This plate is the top of a hanger that stays in a live busway and holds a tap-off box. It is passed up through a 56 mm slot, turned 90 degrees clockwise as seen from below, and then rests across the slot's 5 mm lips.

From the stud's axis, which lies in the middle of the slot, a rib stands on one lip at 38 mm. The stud comes from below with a 10 mm spigot that enters this plate by 1 mm and must be joined to it for good from above. A guide plate, 44 × 55 mm and 3.42 mm thick, lies directly underneath and is welded to this one along the two sides that stay clear of the lips. The normal pull is 1.5 kN; a nut overtightened to 30 N m gives 11.8 kN. Dry indoor air. Quantity: 3,000 a year.

The plate must pass a 56 mm slot one way and span it the other, so it is 54 mm wide and 72 mm long. Across the slot it rests 8 mm on each lip, and its ends stay 2 mm clear of the rib.

As it turns, a full corner would reach √(27² + 36²) = 45 mm from the axis and strike the rib at 38. So the two corners that sweep past are rounded on a 36 mm radius about the middle. The other two stay nearly square, because they never pass the rib on the way home.

It has to be welded to the stud, so I use S235, 8 mm thick, laser cut and tumbled, and zinc plated only after welding. The 10.2 mm hole centres the spigot. If that entered by only 1 mm, the plug weld above it would be 7 mm deep, and hard to fuse at the foot of so narrow a hole. So I ask the stud's designer for a spigot 3 mm longer, which enters by 4 mm and leaves 4 mm for the weld. The overtightened nut then shears the weld's edge at 11,800 / (π × 10.2 × 4) = 92 MPa, where S235 yields at about 136; a weld 2 mm deep would see 184.

Between the lips' edges, 28 mm either side of the stud, plate and guide bend as one, with a section modulus of 800 mm³ at the hole. The normal pull gives 750 × 28 / 800 = 26 MPa, well under S235's 235. The overtightened nut gives 5,900 × 28 / 800 = 206 MPa, which is still under it. A 3.04 mm plate would have only 250 mm³ and reach 660 MPa, and the hanger would bend for good. The busway must have room for the 8 mm above its lips, out to the 45 mm that the square corners sweep. The brief doesn't give that room, so it has to be measured before the plate is cut.

The part in FreeCAD (millimetres):

```python
"""Hanger head."""

import math

import FreeCAD as App
import Part
from FreeCAD import Vector

PLATE = 8  # bears an overtightened nut across the slot
HEAD_W, HEAD_L = 54, 72
STUD_HOLE = 10.2


def turning_outline(width, length):
    """Two opposite corners are rounded about the middle: it turns a quarter in the busway and no further."""
    x, r = width / 2, length / 2
    y_side = math.sqrt(r**2 - x**2)
    y_mid = math.sqrt(r**2 - (x / 2) ** 2)
    return Part.Wire(
        [
            Part.makePolygon([Vector(0, r, 0), Vector(x, r, 0), Vector(x, -y_side, 0)]).Edges[0],
            Part.LineSegment(Vector(x, r, 0), Vector(x, -y_side, 0)).toShape(),
            Part.Arc(Vector(x, -y_side, 0), Vector(x / 2, -y_mid, 0), Vector(0, -r, 0)).toShape(),
            Part.LineSegment(Vector(0, -r, 0), Vector(-x, -r, 0)).toShape(),
            Part.LineSegment(Vector(-x, -r, 0), Vector(-x, y_side, 0)).toShape(),
            Part.Arc(Vector(-x, y_side, 0), Vector(-x / 2, y_mid, 0), Vector(0, r, 0)).toShape(),
        ]
    )


width = HEAD_W
length = HEAD_L
thickness = PLATE

plate = Part.Face(turning_outline(width, length)).extrude(Vector(0, 0, thickness))
corners = [
    e
    for e in plate.Edges
    if e.BoundBox.ZLength > thickness / 2 and abs(abs(e.CenterOfMass.x) - width / 2) < 0.001
]
plate = plate.makeFillet(1.5, corners)

result = plate.cut(Part.makeCylinder(STUD_HOLE / 2, thickness))
Part.show(result)
```
